- Disc that turns a servo's shaft torque into the pull of a rod. Heights are from the shaft's free end, up positive.
- Shaft: 25-tooth spline, 5.8 mm over the tips, from -3.5 to 0 mm, with an M2.5 thread in its end.
- Held by an M2.5 × 6 cap screw on a 6 mm washer, 0.5 mm thick. The thread is 5.4 mm deep.
- Links bolt on with M2 screws, 7.25 mm from the axis, in a choice of directions.
- The servo's case has a boss up to -2.8 mm, with a 9.8 mm hole round the shaft.
- Load: 1.18 N m, or 163 N at one link, in both directions and without play.
- Outside diameter 27 mm at most.
- 20,000 a year, in view on the finished model.

The spline decides the material. At stall its teeth carry 1.18 N m / 2.75 mm = 429 N. Spread over 25 teeth, 0.2 mm high and 2.5 mm long, that is about 34 MPa, repeated both ways. Plastic would loosen, so I use 6061-T6, turned from bar, broached and anodised. The socket is 0.01 mm tight on the flanks to take out play.

A 9 mm hub reaches into the hole in the case, with 0.4 mm of clearance all round, and gains the length for the spline. A wider groove at the socket's end gives the broach's chips room.

The disc is 24 mm across and 2.2 mm thick, with four M2 holes on a 14.5 mm circle. Its underside stays 2.6 mm above the boss, which leaves room for screw ends.

The washer lies in a recess 0.9 mm deep, and 1.1 mm of metal remains under it. The screw then reaches 4.4 mm into the shaft and can't bottom in the thread. A dimple at 10 mm radius marks the direction.

The model, in build123d:

```python
"""Horn. Origin: the middle of the hub's lower face, 3.4 mm below the shaft's free end; up is +z.

SHAFT_TOP, HORN_TOP and HORN_Z are heights above the servo's base.
"""

from collections import namedtuple
from math import acos, cos, pi, radians, sin, tan
from build123d import *

Gear = namedtuple("Gear", "module teeth shift backlash angle", defaults=[20])
LEAD_IN = 0.3
EDGE = 0.1
SPLINE = Gear(0.22, 25, 0.4, 0.02, 30)
SHAFT_TOP = 43
HORN_D, HORN_TOP, HORN_THICK, HORN_EDGE = 24, 45, 2.2, 0.3
HORN_HOLES, HORN_PCD, HORN_THREAD, HORN_HOLE_MOUTH = 4, 14.5, 2, 2.2
DIMPLE_R, DIMPLE_D = 10, 1.6
WASHER_RECESS_D, WASHER_RECESS_DEEP, HORN_BORE = 6.5, 0.9, 2.7
HORN_HUB_D, HORN_Z, SOCKET_MINOR, SOCKET_MAJOR, SPLINE_GRIP = 9, 39.6, 5.4, 5.9, 0.01  # the socket is tight on the spline's flanks
CHIP_ROOM_D, CHIP_ROOM = 6.2, 0.6
HANGING = (Align.CENTER, Align.CENTER, Align.MAX)


def polar(r, angle):
    return (r * cos(angle), r * sin(angle))


def half_tooth(gear, r, thin):
    """Half the angle that a tooth spans at radius r."""
    pitch_r, angle = gear.module * gear.teeth / 2, radians(gear.angle)
    thick = gear.module * (pi / 2 + 2 * gear.shift * tan(angle)) - gear.backlash - thin
    roll = acos(min(1, pitch_r * cos(angle) / r))
    return thick / (2 * pitch_r) + tan(angle) - angle - (tan(roll) - roll)


def tooth_arcs(gear, tip, root, thin, hollow=0):
    """Three points on each flank, tip and root of an involute outline; the first tooth lies on +X. The roots are rounded over the height hollow."""
    step = 2 * pi / gear.teeth
    radii = [root / 2 + hollow, (root / 2 + hollow + tip / 2) / 2, tip / 2]
    arcs = []
    for k in range(gear.teeth):
        rise = [polar(r, k * step - half_tooth(gear, r, thin)) for r in radii]
        fall = [polar(r, k * step + half_tooth(gear, r, thin)) for r in reversed(radii)]
        onward = polar(radii[0], (k + 1) * step - half_tooth(gear, radii[0], thin))
        arcs += [rise, [rise[-1], polar(tip / 2, k * step), fall[0]], fall, [fall[-1], polar(root / 2, (k + 0.5) * step), onward]]
    return arcs


def toothed(gear, tip, root, thin=0, hollow=0):
    return Face(Wire([Edge.make_three_point_arc(*arc) for arc in tooth_arcs(gear, tip, root, thin, hollow)]))


def section(points):
    """Half the section of a turned piece, from (diameter, z) points."""
    with BuildSketch(Plane.XZ) as half:
        Polygon(*[(d / 2, z) for d, z in points], align=None)
    return half.sketch


def rim(d, z0, z1, edge=EDGE):
    """A rim with both edges broken, from its lower end up."""
    return [(d - 2 * edge, z0), (d, z0 + edge), (d, z1 - edge), (d - 2 * edge, z1)]


H_TOP, H_SOCKET = HORN_TOP - HORN_Z, SHAFT_TOP - HORN_Z


def horn_outside():
    return [(HORN_HUB_D - 2 * HORN_EDGE, 0), (HORN_HUB_D, HORN_EDGE), (HORN_HUB_D, H_TOP - HORN_THICK)] + rim(HORN_D, H_TOP - HORN_THICK, H_TOP, HORN_EDGE)


hollow = [(WASHER_RECESS_D, H_TOP), (WASHER_RECESS_D, H_TOP - WASHER_RECESS_DEEP), (HORN_BORE, H_TOP - WASHER_RECESS_DEEP), (HORN_BORE, H_SOCKET),
          (CHIP_ROOM_D, H_SOCKET), (CHIP_ROOM_D, H_SOCKET - CHIP_ROOM), (SOCKET_MINOR - EDGE, H_SOCKET - CHIP_ROOM), (SOCKET_MINOR - EDGE, LEAD_IN + EDGE / 2), (SOCKET_MINOR + 2 * LEAD_IN, 0)]
with BuildPart() as horn:
    revolve(section(horn_outside() + hollow), Axis.Z)
    extrude(toothed(SPLINE, SOCKET_MAJOR, SOCKET_MINOR, SPLINE_GRIP), amount=H_SOCKET - CHIP_ROOM, mode=Mode.SUBTRACT)
    with Locations((0, 0, H_TOP)):
        with PolarLocations(HORN_PCD / 2, HORN_HOLES):
            CounterSinkHole(HORN_THREAD / 2, HORN_HOLE_MOUTH / 2, counter_sink_angle=90)
        with Locations((DIMPLE_R, 0)):
            Cone(0, DIMPLE_D / 2, DIMPLE_D / 2, align=HANGING, mode=Mode.SUBTRACT)

result = horn.part
```
